This plate closes the rear of a two-screw pump drive, holds its bearings in and carries the gear case. It also sets the gears' mesh.

Datum: midway between the screws, u along their line. At u = ±15 it retains bearings of 26 mm outside diameter; gear hubs of 17 mm pass through. Each bearing pushes rearward with 500 N, or one alone with more when the drive stalls: 900 N at u = -15, or 1,800 N at u = 15, where the screw turns half as fast. The drive housing in front has M4 threads at (±36.5, 0) and 3 mm dowels at (0, ±11).

The gear case behind covers u = -45 to 80, v = ±30, corner radius 6.5. Its dowels, also 3 mm, are at (-15, ±26). Its M4 screws end in the plate at (-38, ±23.57), (26.43, ±23.57) and (73.57, ±23.57). The motor's 17 mm pinion hub enters at (50, 0). A supporting foot is screwed on from the front with M3 at (0, -24) and (50, -24). 3,000 a year.

Bending sets the thickness. With 1,800 N on the bearing at u = 15, the plate spans 73 mm between its M4 screws and sees 27.3 N m there. Across the 22 mm bearing hole 38 mm of width remain. At 6 mm thickness that gives 120 N/mm². At u = -15 the gear case's dowel holes lie in the same section and leave 31.4 mm; 900 N bring 13.7 N m there, and 73 N/mm². Both stay inside stainless 304, which yields at about 205 N/mm², and 6 mm is enough depth for M4 threads straight in the plate.

The 22 mm holes clear the hubs by 2.5 mm and leave a 2 mm rim on each bearing's outer ring. The pinion's hub gets 18.4 mm.

Laser cutting gives the outline and large holes. It isn't exact enough for a gear mesh, so the dowel holes are milled, all in one set-up. Of each pair, one is a 3.03 mm hole and the other a slot 3.6 long that points at it. The pair then fixes position and angle, while the dowels' pitch may scatter by a few tenths. Screw holes are drilled and tapped in a jig.

The part in build123d (millimetres):

```python
"""Pump bearing plate."""

import math
from build123d import *

def square(pitch, about=(0, 0)):
    return [(about[0] + a * pitch / 2, about[1] + b * pitch / 2) for a in SIDES for b in SIDES]


LEFT, RIGHT = -1, 1
SIDES = (LEFT, RIGHT)
CLEAR = {2.2: 2.5, 2.5: 2.9, 2.9: 3.4, 3: 3.4, 4: 4.5, 5: 5.5}  # clearance holes
SLIP = 0.03
PISTON_SPAN = 30
PISTONS = [(s * PISTON_SPAN / 2, 0) for s in SIDES]
PUMP_BOLTS = [(s * 36.5, 0) for s in SIDES]
PLATE_PINS, CASE_PINS, PIN_3 = [(0, s * 11) for s in SIDES], [(-15, s * 26) for s in SIDES], 3  # dowels from housing to plate and on to the gear case: they set the gears' mesh
PIN_SLOT = 3.6  # the second dowel of each pair lies in a slot of this length, which points at the first
FOOT_SCREWS = [(0, -24), (50, -24)]
PLATE_T = 6
GEAR_MODULE = 1
LARGE_GEAR = 40
PINION = 30
PUMP_MOTOR_AT = (PISTONS[1][0] + GEAR_MODULE * (LARGE_GEAR + PINION) / 2, 0)
MOTOR_BOLTS, CASE_BOLTS, GEAR_CASE_U = square(47.14, PUMP_MOTOR_AT), [(-38, s * 23.57) for s in SIDES], (-45, 80)  # NEMA 23
ADD = Mode.ADD
CUT = Mode.SUBTRACT
WAYS = {"x": Vector(1, 0, 0), "y": Vector(0, 1, 0), "z": Vector(0, 0, 1)}


def plane(axis, at):
    """The sketch plane across an axis: (y, z) across x, (x, z) across y, (x, y) across z."""
    return {"x": Plane.YZ.offset(at), "y": Plane.XZ.offset(-at), "z": Plane.XY.offset(at)}[axis]


def rects(centres, width, height, r=0):
    with BuildSketch() as sketch:
        with Locations(*centres):
            RectangleRounded(width, height, r) if r else Rectangle(width, height)
    return sketch.sketch


def rect(u0, u1, v0, v1, r=0):
    return rects([((u0 + u1) / 2, (v0 + v1) / 2)], abs(u1 - u0), abs(v1 - v0), r)


def discs(centres, d):
    with BuildSketch() as sketch:
        with Locations(*centres):
            Circle(d / 2)
    return sketch.sketch


def disc(d, at=(0, 0)):
    return discs([at], d)


def slots(centres, length, width, angle=0):
    with BuildSketch() as sketch:
        with Locations(*centres):
            SlotOverall(length, width, rotation=angle)
    return sketch.sketch


def drawn(axis, shape, start, end, lean=0):
    """A sketch extruded along an axis. With lean, its sides are drafted and it narrows toward the end."""
    seat, way = plane(axis, start), WAYS[axis] * math.copysign(1, end - start)
    solids = [extrude(face, amount=abs(end - start), dir=way, mode=Mode.PRIVATE, clean=False).solid() for face in (seat * shape).faces()]
    if lean:
        solids = [solid.draft([f for f in solid.faces() if abs(f.normal_at().dot(way)) < 1e-6], Plane(seat.origin, z_dir=way), lean) for solid in solids]
    return Part(solids)


def prism(axis, shape, start, end, lean=0, mode=ADD):
    add(drawn(axis, shape, start, end, lean), mode=mode)


def cut(axis, shape, start, end, lean=0):
    prism(axis, shape, start, end, lean, CUT)


def gear_case_plan(gap=0):
    return rect(GEAR_CASE_U[0] + gap, GEAR_CASE_U[1] - gap, gap - 30, 30 - gap, 6.5 - gap)


with BuildPart() as plate:
    prism("z", gear_case_plan(), -PLATE_T, 0)
    cut("z", discs(PISTONS, 22) + disc(18.4, PUMP_MOTOR_AT) + discs(PUMP_BOLTS, CLEAR[4]), -PLATE_T, 0)
    cut("z", discs(MOTOR_BOLTS + CASE_BOLTS, 4) + discs(FOOT_SCREWS, 3), -PLATE_T, 0)
    for hole, slot in (PLATE_PINS, CASE_PINS):
        cut("z", disc(PIN_3 + SLIP, hole) + slots([slot], PIN_SLOT, PIN_3 + SLIP, 90), -PLATE_T, 0)

result = plate.part
```
